- The upper deck of a quadcopter, on which the 43 mm wide flight pack is strapped.
- Origin: middle of the board stack, x aft, in mm.
- Rests on eight 6 mm posts tapped M3: (-70, ±16), (-34.5, ±12.5), (26.5, ±19), (84.5, ±12.5). No screw head may stand up under the pack.
- Two straps, 20 mm wide, pass round it at x = -4 and x = 48.5.
- Propeller tips sweep circles of 63.5 mm radius about (±72, ±88), at this part's own height.
- Camera plates enter from below on tabs 7 x 2.5 mm at (-59, ±10.75). The 19 mm wide camera between them swings up through this level near x = -82.
- Two 4 mm power leads come round the tail side by side and run forward underneath. A 2.5 mm cable tie holds them at x = 68, in a sleeve with a 0.6 mm wall; the inner faces of its legs are 4.8 mm either side of centre.
- Pack: 285 g, at up to 5 g. It lies on a 2 mm rubber pad glued to this part, with a window where the cable tie crosses the top. Dry use.
- Make 2,000 a year.

The pack presses with 0.285 x 9.81 x 5 = 14 N, spread over eight posts, so strength is no issue. I use 2.5 mm phenolic laminate, routed. That thickness takes a flush M3 head: the 6.8 mm countersink is 1.8 mm deep and leaves 0.7 mm of straight hole.

The blades turn at this height, so the outline stays narrow beside them. The body is 35 mm wide, and the nose corners come no nearer than 3.2 mm to the tip circles. Round the posts at y = ±19 the plate widens to 48 mm. These lobes lie between the two straps, whose edges stay straight.

The nose is cut back in a V, so the camera can tilt up through it. At the tail a notch reaches in to x = 74 and lets the power leads turn clear of the plate. Two slots at x = 68 take the cable tie. Triangular and four-sided windows lighten the rest.

The model, in CadQuery:

```python
"""Top plate."""

import cadquery as cq

PLATE = 2.5
M3_HOLE = 3.2
SINK_D = 6.8  # countersink for ISO 10642 M3
NOSE_POST, TAIL_POST = (-70, 16), (84.5, 12.5)
ROOT_A, ROOT_B = (34.5, 12.5), (26.5, 19)  # four of the posts: ROOT_A on the -x side, ROOT_B on the +x side
CAMERA_BAY = 19  # standard micro FPV camera, M2 side screws
CAMERA_Y = (CAMERA_BAY + PLATE) / 2
TAB = 7
TAB_PLAY = 0.15
TAB_SLOT = (TAB - 0.5, PLATE + TAB_PLAY)  # the tab's corners stop in the round ends
TAB_HIGH_X = -59
TAIL_NOTCH = 74  # lets the power leads turn clear of the top plate
TIE_SLOT = (3, 2.7)
TOP_SIDE = 17.5  # the straps go round these edges
TOP_EDGE = [(-67, 0, 8), (-81, 11, 1.5), (-76, 19, 8), (-69, 22, 4), (-62, 15.5, 5), (-46, 15.5, 10), (-38, TOP_SIDE, 10), (17, TOP_SIDE, 5),
            (22, 24, 4), (31, 24, 4), (36, TOP_SIDE, 5), (89.5, TOP_SIDE, 4.5), (89.5, 8.5, 3), (TAIL_NOTCH, 7, 3), (TAIL_NOTCH, 0, 0)]
TOP_PAIRS = [[(-68, 1.5, 1.2), (-65, 7.5, 1.5), (-52, 7.5, 1.5), (-56, 1.5, 1.5)],
             [(-22, 12, 1.5), (16, 12, 1.5), (-3, 2, 3)], [(38, 12, 1.5), (64, 12, 1.5), (55, 2, 3)]]  # each is cut again in mirror image across the middle line
TOP_MIDDLE = [[(-49, 0, 2), (-40, 9, 1.5), (-40, -9, 1.5)], [(-29, 9, 1.5), (-10, 0, 2), (-29, -9, 1.5)],
              [(4, 0, 2), (26, 11, 3), (48, 0, 2), (26, -11, 3)]]
POWER_D = 4  # 12 AWG silicone wire
GUARD_WALL = 0.6
POWER_TIE_X = 68
POWER_Y = POWER_D / 2 + 0.1
POWER_TIE_Y = POWER_Y + POWER_D / 2 + 0.1 + GUARD_WALL


def pair(x, y):
    return [(x, -y), (x, y)]


LONG_POSTS = pair(*NOSE_POST) + pair(*TAIL_POST)
SHORT_POSTS = pair(-ROOT_A[0], ROOT_A[1]) + pair(*ROOT_B)


def rounded(corners):
    """A sketch through corners (x, y, radius)."""
    points = [c[:2] for c in corners]
    sketch = cq.Sketch().polygon(points + points[:1])
    for x, y, radius in corners:
        if radius:
            corner = cq.selectors.NearestToPointSelector((x, y, 0))
            sketch = sketch.reset().vertices(corner).fillet(radius)
    return sketch.reset()


def flipped(corners):
    return [(x, -y, r) for x, y, r in reversed(corners)]


def whole(half):
    """Both halves of an outline that starts and ends on the middle line."""
    return [c for c in half + flipped(half[1:-1]) if c[1] or c[2]]


def windows(pairs, middle):
    return [rounded(w) for w in middle + pairs + [flipped(w) for w in pairs]]


openings = cq.Workplane("XY").placeSketch(*windows(TOP_PAIRS, TOP_MIDDLE)).extrude(PLATE)

plate = (
    cq.Workplane("XY")
    .placeSketch(rounded(whole(TOP_EDGE)))
    .extrude(PLATE)
    .cut(openings)
    .pushPoints(pair(TAB_HIGH_X, CAMERA_Y))
    .slot2D(sum(TAB_SLOT), TAB_SLOT[1])
    .cutBlind(PLATE)
    .pushPoints(pair(POWER_TIE_X, POWER_TIE_Y + TIE_SLOT[1] / 2))
    .slot2D(sum(TIE_SLOT), TIE_SLOT[1])
    .cutBlind(PLATE)
    .faces(">Z")
    .workplane(origin=(0, 0, PLATE))
    .pushPoints(LONG_POSTS + SHORT_POSTS)
    .cskHole(M3_HOLE, SINK_D, 90)
)

result = plate
```
